Design the closure for the mouth of a throwaway 3 mL sample cartridge, whose bore is 8.8 to 9.0 mm and whose flat rim, the datum, is 12 mm across; it may stand 2 mm above the rim, reach 7 mm below it and spread to 19 mm across. A round-tipped 1.6 mm needle, up to 0.5 mm off the axis, must pass through it several times and leave it shut each time, while the needle's flat 12 mm shoulder, 10 mm behind the tip, presses on it with 25 N and the barrel holds 1 bar. It is fitted by hand, must stay put as the needle withdraws, meets water, buffers, brief alcohol and a 121 °C autoclave, must not taint the sample, and is needed 500,000 times a year.

Sealing a bore that varies by 0.2 mm calls for rubber, and the autoclave and clean sample point to unpigmented liquid silicone, 60 Shore A, injection moulded in one piece. The plug tapers from 9.3 to 9.2 mm, so it is squeezed by at least 0.2 mm in any barrel. A well through it lets the wall give, which roughly halves the contact pressure of a solid plug and eases fitting.

The flange, 16.9 × 1.5 mm, stops on the rim and gives the needle's shoulder a flat ring from 6 to 12 mm to seal on. A blunt needle might only stretch a whole membrane, so this one, 0.7 mm thick in the middle, is slit after moulding into a 3.7 mm cross. The flaps' roots lie 1.31 mm from the axis, just outside the 1.3 mm that an off-centre needle reaches. The well has 5.7° of draft for its core pin, and the gate's flat is on the flange's rim, clear of the seal.

The part in build123d (millimetres):

```python
"""Cap, drawn upside down: z = 0 is the flange's outer face, the barrel's rim is at z = 1.5, and +Z points down into the barrel."""

from math import radians, tan
from build123d import *

FLANGE_D = 16.9
FLANGE_T = 1.5
FLANGE_DRAFT = 3
FLANGE_R = 0.3
GATE_FLAT = 0.1
GATE_TURN = -80
PLUG_ROOT_D = 9.3
PLUG_TIP_D = 9.2
PLUG_L = 4.2
ROOT_R = 0.2
SHOULDER_R = 0.4
SHOULDER_Z = FLANGE_T + PLUG_L
MOAT_D = 7.2
MOAT_DEPTH = 0.5
MOAT_R = 0.8
FOOT_R = 0.15
NOSE_ROOT_D = 6.0
NOSE_TIP_D = 5.8
NOSE_H = 1.1
NOSE_R = 0.3
SEAM_STEP = 0.05
SEAM_Z = SHOULDER_Z + 0.2
HEIGHT = SHOULDER_Z + NOSE_H
DOME_D = 4.0
DOME_H = 0.1
SPOT_D = 1.5
SPOT_DEPTH = 0.05
MEMBRANE_T = 0.7  # in the middle
VAULT_H = 0.5
MEMBRANE_Z = HEIGHT - SPOT_DEPTH - MEMBRANE_T
VAULT_Z = MEMBRANE_Z - VAULT_H
CROSS_L = 3.8
GROOVE_W = 0.25
GROOVE_DEPTH = 0.15
SLIT_L = 3.7
SLIT_W = 0.01  # a hairline for cut faces that touch, since the blade takes nothing away
WELL_D = 5.0
WELL_LEAD_IN = 0.5
WELL_R = 0.2


def corner(sketch, point):
    return sketch.vertices().sort_by_distance(point)[0]


def make_moulding():
    """The cap as it leaves the mould, with its membrane whole."""
    rim = (FLANGE_D / 2 - FLANGE_T * tan(radians(FLANGE_DRAFT)), FLANGE_T)
    root = (PLUG_ROOT_D / 2, FLANGE_T)
    shoulder = (PLUG_TIP_D / 2, SHOULDER_Z)
    moat = (MOAT_D / 2, SHOULDER_Z)
    foot = (NOSE_ROOT_D / 2, SHOULDER_Z - MOAT_DEPTH)
    seam = [(NOSE_ROOT_D / 2, SEAM_Z), (NOSE_ROOT_D / 2 - SEAM_STEP, SEAM_Z)]
    tip = (NOSE_TIP_D / 2, HEIGHT)
    seat = (DOME_D / 2, HEIGHT - DOME_H)
    vault = (DOME_D / 2, VAULT_Z)
    with BuildPart() as moulding:
        # Flange, plug, nose and dome
        with BuildSketch(Plane.XZ) as body:
            with BuildLine():
                Polyline((0, HEIGHT), (0, 0), (FLANGE_D / 2, 0), rim, root, shoulder, moat, foot, *seam, tip,
                         (DOME_D / 2, HEIGHT), seat)
                TangentArc((0, HEIGHT), seat, tangent=(1, 0))
            make_face()
            for point, radius in ((rim, FLANGE_R), (root, ROOT_R), (shoulder, SHOULDER_R),
                                  (moat, MOAT_R), (foot, FOOT_R), (tip, NOSE_R)):
                fillet(corner(body, point), radius)
        revolve(axis=Axis.Z)

        # Needle well: lead-in, drafted bore and vault
        with BuildSketch(Plane.XZ) as well:
            with BuildLine():
                Polyline((0, MEMBRANE_Z), (0, 0), (WELL_D / 2 + WELL_LEAD_IN, 0), (WELL_D / 2, WELL_LEAD_IN), vault)
                TangentArc((0, MEMBRANE_Z), vault, tangent=(1, 0))
            make_face()
            fillet(corner(well, vault), WELL_R)
        revolve(axis=Axis.Z, mode=Mode.SUBTRACT)

        # Centre spot
        with BuildSketch(Plane.XY.offset(HEIGHT)):
            Circle(SPOT_D / 2)
        extrude(amount=-SPOT_DEPTH, mode=Mode.SUBTRACT)

        # Grooves of the cross
        for plane in (Plane.XZ, Plane.YZ):
            with BuildSketch(plane):
                Polygon((0, HEIGHT - GROOVE_DEPTH), (GROOVE_W / 2, HEIGHT), (-GROOVE_W / 2, HEIGHT), align=None)
            extrude(amount=CROSS_L / 2, both=True, mode=Mode.SUBTRACT)

        # Flat on the rim, where the gate is trimmed
        with BuildSketch():
            with PolarLocations(FLANGE_D / 2, 1, GATE_TURN):
                Rectangle(2 * GATE_FLAT, FLANGE_D)
        extrude(amount=FLANGE_T, mode=Mode.SUBTRACT)
    return moulding.part


def cross_slit():
    with BuildSketch() as cross:
        Rectangle(SLIT_L, SLIT_W)
        Rectangle(SLIT_W, SLIT_L)
    return cross.sketch


moulding, slit = make_moulding(), cross_slit()
with BuildPart() as cap:
    add(moulding)
    extrude(slit, amount=HEIGHT, mode=Mode.SUBTRACT)

result = cap.part
```
